Two equal upright plates form the latch frame for a folding column. Design the plate. The datum is the column's pivot; the first number runs up the latched column, the second square to it, negative toward the rear.

- Pivot shaft, 25.4 mm, at (0, 0), and a cross shaft, 19.05 mm, at (133.4, -101.9). Both are welded in.
- Latch bar on the column, 19.05 mm, comes to rest at (195, -29). It enters from the positive side and needs a seat.
- 8 mm pins: hook at (189, -99), hook's stop at (197.7, -72.4), spring at (117, -65).
- Catch with M12 x 1.5 thread at (204, -54), sensor with M8 x 1 at (175.5, -69).
- A web on the column fills 109 to 175 along, down to -32.

The bar presses or pulls with up to 1.5 kN, shared by the pair. There are two per machine, 300 a year.

Every feature is a hole or an edge in one plane, so this is a flat laser-cut plate, 4.76 mm S355, which welds to the shafts. It is zinc plated once the frame is welded.

The outline wraps the pivot, the cross shaft and the hook pin. Its upper edge dips to about 10 mm under the column's web. Past the web it rises again into two horns with a saddle between them. The saddle has a radius of 10.2 mm against the bar's 9.5, so the bar drops in freely and rests on the bottom. There 750 N on 19 x 4.76 mm gives only 8 MPa.

The horn next to the web is slim, with a radius of 3 mm, and clears the web's corner at (175, -32) by 2.8 mm. A stouter horn, with a radius of 5 mm and a flatter flank, would leave only 0.5 mm. Welding can use that up, and then the web lands before the bar does.

The shaft holes have 0.2 mm of play for welding and the pin holes are 8.25 mm. The catch and the sensor screw straight into the plate, which gives about three turns of M12 x 1.5 and nearly five of M8 x 1. All holes are in both plates, so one part serves left and right.

CAD program (FreeCAD, mm):

```python
"""Cheek. X (s) runs up the latched column and Y (n) square to it, as in the brief, but the pivot lies at (9, -13), not at the origin."""

import math
import FreeCAD as App
import Part
from FreeCAD import Vector

PLATE = 4.76


def sin(degrees):
    return math.sin(math.radians(degrees))


def cos(degrees):
    return math.cos(math.radians(degrees))


def polar(centre, radius, angle):
    return centre[0] + radius * cos(angle), centre[1] + radius * sin(angle)


def heading(a, b):
    return math.degrees(math.atan2(b[1] - a[1], b[0] - a[0]))


def normal_between(a, b):
    """The angle of the outward normal of the straight run from circle a to circle b, going clockwise."""
    return heading(a, b) + 90 + math.degrees(math.asin((b[2] - a[2]) / math.dist(a[:2], b[:2])))


PIVOT = (647, 129)
TIE = (812, 160)
TIE_D = 19.05
LEAN = 48
FORK = (9, -13)
PIVOT_MID = 25.4
LATCH = (204, -42)
LATCH_D = 19.05
LATCH_PLAY = 0.7
HOOK = (198, -112)
PIN_HOLE = 8.25
HOOK_STOP = (28, 72)
HOOK_BACK = -15
CATCH = (15, 45)
SPRING_PIN = (-72, 34)
SENSOR = (HOOK_BACK + 1.5, 30)


def on_column(point):
    """A point (x, z) of the base as (s, n) of the latched column."""
    return polar(FORK, math.dist(PIVOT, point), heading(PIVOT, point) - LEAN)


def by_hook(point):
    return HOOK[0] + point[0], HOOK[1] + point[1]


def wrap(circles):
    """A closed band laid clockwise round circles (x, y, r); r < 0 is a hollow. Gives its arcs and straights."""
    edges = []
    for before, circle, after in zip(circles[-1:] + circles[:-1], circles, circles[1:] + circles[:1]):
        on, off, r = normal_between(before, circle), normal_between(circle, after), circle[2]
        turn = (on - off) % 360 if r > 0 else -((off - on) % 360)
        start, middle, end = [Vector(*polar(circle, r, on - turn * k), 0) for k in (0, 0.5, 1)]
        edges.append(Part.Arc(start, middle, end).toShape())
        edges.append(Part.LineSegment(end, Vector(*polar(after, after[2], off), 0)).toShape())
    return edges


def band(circles):
    """The face inside such a band."""
    return Part.Face(Part.Wire(wrap(circles)))


def holes(d, points):
    """Cylinders that cut round holes through the plate."""
    return [Part.makeCylinder(d / 2, PLATE, Vector(*point, 0)) for point in points]


STOP_PIN = by_hook(polar((0, 0), *HOOK_STOP))
PINS = [HOOK, STOP_PIN, by_hook(SPRING_PIN)]

(s, n), r = LATCH, LATCH_D / 2
seat = polar(LATCH, LATCH_PLAY, heading(FORK, LATCH) + 90)
outline = band([(*FORK, 20), (112, -25, -30), (s - 30, n - 3, -10), (s - 12, n - 3, 3), (s + 17, n - 9, 9), (*HOOK, 16), (*on_column(TIE), 17)])  # the slim horn clears the column's web by 2.8
part = outline.extrude(Vector(0, 0, PLATE))
part = part.cut(
    holes(2 * (r + LATCH_PLAY), [seat])
    + holes(PIVOT_MID + 0.2, [FORK])
    + holes(TIE_D + 0.2, [on_column(TIE)])
    + holes(PIN_HOLE, PINS)
    + holes(12, [by_hook(CATCH)])
    + holes(8, [by_hook(SENSOR)])
)

result = part
Part.show(result)
```
